Needed: a housing for a drone's motor controller that also cools it. There are eight on each aircraft, 240,000 a year.

Datum: the middle of the housing's open side. x runs outward along the arm, y away from the arm, z along the rotor's axis. The arm's round sleeve, 57 across, is centred 30 behind the datum.

Inside goes a circuit board of 86 (x) by 56 (z), 1.6 thick, on a 1 mm thermal pad, potted in resin. Lids close both ends, 59 apart, with M4 screws at x ±44, y 4. Three motor plugs need 7 mm holes in the outer side wall at y 12.5, z 0 and ±18. A lamp lead needs 5 mm in the inner wall at y 12.5, z 20.

The board gives off about 40 W in hover, in a downwash of about 8 m/s along z. Keep x within ±50.

The downwash runs along z, so fins along z let it pass straight through. A shape that is constant along z is an extrusion, here 6063-T6, sawn to 59 and anodised.

The section is a channel 96 wide with 2.5 walls. Its 91 inside leaves 2.5 at each end of the board. The board lies on the back wall through its pad, so the heat has the shortest way to the 17 fins outside. They are 2 thick, stand 6.5 proud and leave gaps of 3.9 for dust to wash out.

Fins and back give about 0.018 m². At an assumed 60 W/m²K, 40 W warms them by some 37 K; that is to be tested on a running arm.

A round port in each lip is part of the section and is simply tapped M4 from both ends for the lids. Only the four side holes need drilling. The open side faces the arm and clears its sleeve by 1.5.

The part in CadQuery (millimetres):

```python
"""Controller case."""

import cadquery as cq

PITCH = {3: 0.5, 4: 0.7, 5: 0.8, 6: 1.0, 8: 1.25}
WALL = 2.5
SLEEVE_PAD = 29.5
ESC_L = 96
ESC_BACK = 17
ESC_FIN = 26
ESC_PORT = (44, 4)
ESC_LEAD = (12.5, 18)
PHASE_PLUG = (7, 8.6, 8)
ESC_H = 2 * SLEEVE_PAD
LAMP_LEAD_Z = 20


def esc_body():
    """A finned channel with a screw port at each lip; y points away from the arm."""
    half, fins = ESC_L / 2, 17
    channel = (
        cq.Workplane("XY")
        .polyline([
            (-half, ESC_PORT[1]),
            (-half, ESC_BACK + WALL),
            (half, ESC_BACK + WALL),
            (half, ESC_PORT[1]),
            (half - WALL, ESC_PORT[1]),
            (half - WALL, ESC_BACK),
            (WALL - half, ESC_BACK),
            (WALL - half, ESC_PORT[1]),
        ])
        .close()
        .extrude(ESC_H / 2, both=True)
    )
    fin_row = (
        cq.Workplane("XY", origin=(0, (ESC_BACK + 0.5 + ESC_FIN) / 2, 0))
        .rarray(2 * (half - 1) / (fins - 1), 1, fins, 1)
        .slot2D(ESC_FIN - ESC_BACK - 0.5, 2, 90)
        .extrude(ESC_H / 2, both=True)
    )
    ports = (
        cq.Workplane("XY")
        .pushPoints(PORTS)
        .circle(ESC_PORT[1])
        .extrude(ESC_H / 2, both=True)
    )
    screw_holes = (
        cq.Workplane("XY")
        .pushPoints(PORTS)
        .circle((4 - PITCH[4]) / 2)
        .extrude(ESC_H / 2, both=True)
    )
    return channel.union(fin_row).union(ports).cut(screw_holes)


PORTS = [(s * ESC_PORT[0], ESC_PORT[1]) for s in (1, -1)]
THREAD = 10

threads = (
    cq.Workplane("XY", origin=(0, 0, ESC_H / 2 - THREAD))
    .pushPoints(PORTS)
    .circle(4 / 2)
    .extrude(THREAD)
)
phase_leads = (
    cq.Workplane("YZ", origin=(ESC_L / 2, 0, 0))
    .pushPoints([(ESC_LEAD[0], k * ESC_LEAD[1]) for k in (-1, 0, 1)])
    .circle(PHASE_PLUG[0] / 2)
    .extrude(-(WALL + 0.5))
)
lamp_lead = (
    cq.Workplane("YZ", origin=(-ESC_L / 2, ESC_LEAD[0], LAMP_LEAD_Z))
    .circle(5 / 2)
    .extrude(WALL + 0.5)
)

result = (
    esc_body()
    .cut(threads)
    .cut(threads.mirror("XY"))
    .cut(phase_leads)
    .cut(lamp_lead)
)
```
